Design the needle that meters air out of a pneumatic cylinder's end cushion. It works in a stepped hole, with depths from the cap's face: 7 mm bore to 4.3 mm, 6 mm sealing bore to 8.2 mm (its first 0.8 mm is a 30° lead-in from 6.9 mm), 5.8 mm to 8.7 mm, then an M4 x 0.5 thread with full form to 13.25 mm. A 3.5 mm hole ends at 15.3 mm, where a sharp-edged 1.6 mm throat begins. An O-ring 4.2 x 1 mm seals it against 10 bar. A snap ring of 0.8 mm wire, 6.2 mm inside, sits 1.6 mm deep and must keep the screw in. The user turns it with a 2 mm hexagon key, from fully shut to fully open in about three turns, and it never stands above the face. Two go into each of 20,000 cylinders a year.

Fine control and a leak-tight cone need everything on one axis, so cone, thread and O-ring groove are turned in one chucking. C360 brass cuts cleanly at these sizes; nickel plating follows.

The cone stands 15° to the axis, so one 0.5 mm turn widens the gap by only 0.13 mm a side. Three turns lift it 1.5 mm. The tip reaches 1 mm into the throat when shut, so wide open it is clear of it.

A 6.85 mm flange can't pass the 6.2 mm snap ring. Its bevel wedges the ring into its groove, so air pressure, about 28 N on the 6 mm bore, only seats it harder. The 5 mm head passes through the ring and still lies 0.5 mm below the face. Nearly six turns of thread stay engaged there.

The 4.4 mm groove squeezes the O-ring by 20%.

The part in build123d (millimetres):

```python
"""Cushion screw. Z = 0 is the top of its head, and the tip points to -Z.

Two turns open, the head lies NEEDLE_SUNK below the cap's face, from which the hole's depths run.
"""

from math import radians, tan
from build123d import *

EDGE = 0.3
WELL_D = 7
RETAINER_DEPTH = 1.6
GLAND_D = 6
GLAND_PILOT_D = GLAND_D - 0.2
VALVE_D = 4
VALVE_PITCH = 0.5
SEAT_DEPTH = 15.3
THROAT_D = 1.6
TURNS_TO_SHUT, TURNS_TO_OPEN = 2, 1
NEEDLE_SUNK = 1
NEEDLE_HEAD_D = 5
NEEDLE_HEAD_L = RETAINER_DEPTH - NEEDLE_SUNK + TURNS_TO_OPEN * VALVE_PITCH
NEEDLE_KEY, NEEDLE_KEY_DEPTH, NEEDLE_PILOT_DEPTH = 2, 2, 2.6
NEEDLE_SOCKET = NEEDLE_KEY + 0.04
NEEDLE_FLANGE_D, NEEDLE_FLANGE_L, NEEDLE_BEVEL = WELL_D - 0.15, 0.9, 0.5
NEEDLE_BODY_D, NEEDLE_BODY_L = GLAND_D - 0.1, 5.3
NEEDLE_LAND_D = GLAND_PILOT_D - 0.15  # below the O-ring; it clears the pilot, so the cone seats first
NEEDLE_GROOVE_D, NEEDLE_GROOVE_W, NEEDLE_LAND_L = 4.4, 1.3, 0.6
NEEDLE_GROOVE_AT = NEEDLE_HEAD_L + NEEDLE_BODY_L - NEEDLE_LAND_L - NEEDLE_GROOVE_W / 2
NEEDLE_NECK_D, NEEDLE_NECK_L = 3.2, 1
NEEDLE_THREAD_FROM = NEEDLE_HEAD_L + NEEDLE_BODY_L + NEEDLE_NECK_L
NEEDLE_THREAD_TO = NEEDLE_THREAD_FROM + 3.8  # six turns stay engaged when wide open
NEEDLE_STEM_D, NEEDLE_ANGLE, NEEDLE_EDGE = 2.2, 15, 0.2
NEEDLE_SEAT_AT = SEAT_DEPTH - NEEDLE_SUNK - TURNS_TO_SHUT * VALVE_PITCH
NEEDLE_CONE_AT = NEEDLE_SEAT_AT - (NEEDLE_STEM_D - THROAT_D) / 2 / tan(radians(NEEDLE_ANGLE))
NEEDLE_L = NEEDLE_SEAT_AT + 1
NEEDLE_TIP_D = THROAT_D - 2 * (NEEDLE_L - NEEDLE_SEAT_AT) * tan(radians(NEEDLE_ANGLE))


def half_section(*points):
    """Half the section of a round piece, from (diameter, z) points."""
    with BuildSketch(Plane.XZ) as section:
        with BuildLine():
            Polyline([(d / 2, z) for d, z in points], close=True)
        make_face()
    return section.sketch


def band(inner, outer, start, width):
    """Half the section of a plain ring or groove."""
    return half_section((inner, start), (outer, start), (outer, start + width), (inner, start + width))


flange_end, body_end = NEEDLE_HEAD_L + NEEDLE_FLANGE_L, NEEDLE_HEAD_L + NEEDLE_BODY_L
with BuildPart() as screw:
    revolve(half_section(
        (0, 0), (NEEDLE_HEAD_D - 2 * NEEDLE_EDGE, 0), (NEEDLE_HEAD_D, -NEEDLE_EDGE), (NEEDLE_HEAD_D, -NEEDLE_HEAD_L),
        (NEEDLE_FLANGE_D - 2 * NEEDLE_BEVEL, -NEEDLE_HEAD_L), (NEEDLE_FLANGE_D, -NEEDLE_HEAD_L - NEEDLE_BEVEL),
        (NEEDLE_FLANGE_D, -flange_end),
        (NEEDLE_BODY_D, -flange_end), (NEEDLE_BODY_D, -NEEDLE_GROOVE_AT), (NEEDLE_LAND_D, -NEEDLE_GROOVE_AT),
        (NEEDLE_LAND_D, -body_end), (VALVE_D, -body_end),
        (VALVE_D, EDGE - NEEDLE_THREAD_TO), (VALVE_D - 2 * EDGE, -NEEDLE_THREAD_TO), (NEEDLE_STEM_D, -NEEDLE_THREAD_TO),
        (NEEDLE_STEM_D, -NEEDLE_CONE_AT), (NEEDLE_TIP_D, -NEEDLE_L), (0, -NEEDLE_L)), Axis.Z)
    revolve(band(NEEDLE_NECK_D, GLAND_D, -NEEDLE_THREAD_FROM, NEEDLE_NECK_L), Axis.Z, mode=Mode.SUBTRACT)
    revolve(band(NEEDLE_GROOVE_D, GLAND_D, -NEEDLE_GROOVE_AT - NEEDLE_GROOVE_W / 2, NEEDLE_GROOVE_W),
            Axis.Z, mode=Mode.SUBTRACT)
    # Key socket, over a pilot hole with room for the chips
    point = NEEDLE_KEY / 2 / tan(radians(59))
    revolve(half_section((0, 0), (NEEDLE_KEY, 0), (NEEDLE_KEY, -NEEDLE_PILOT_DEPTH), (0, -NEEDLE_PILOT_DEPTH - point)),
            Axis.Z, mode=Mode.SUBTRACT)
    with BuildSketch():
        RegularPolygon(NEEDLE_SOCKET / 2, 6, major_radius=False)
    extrude(amount=-NEEDLE_KEY_DEPTH, mode=Mode.SUBTRACT)

result = screw.part
```
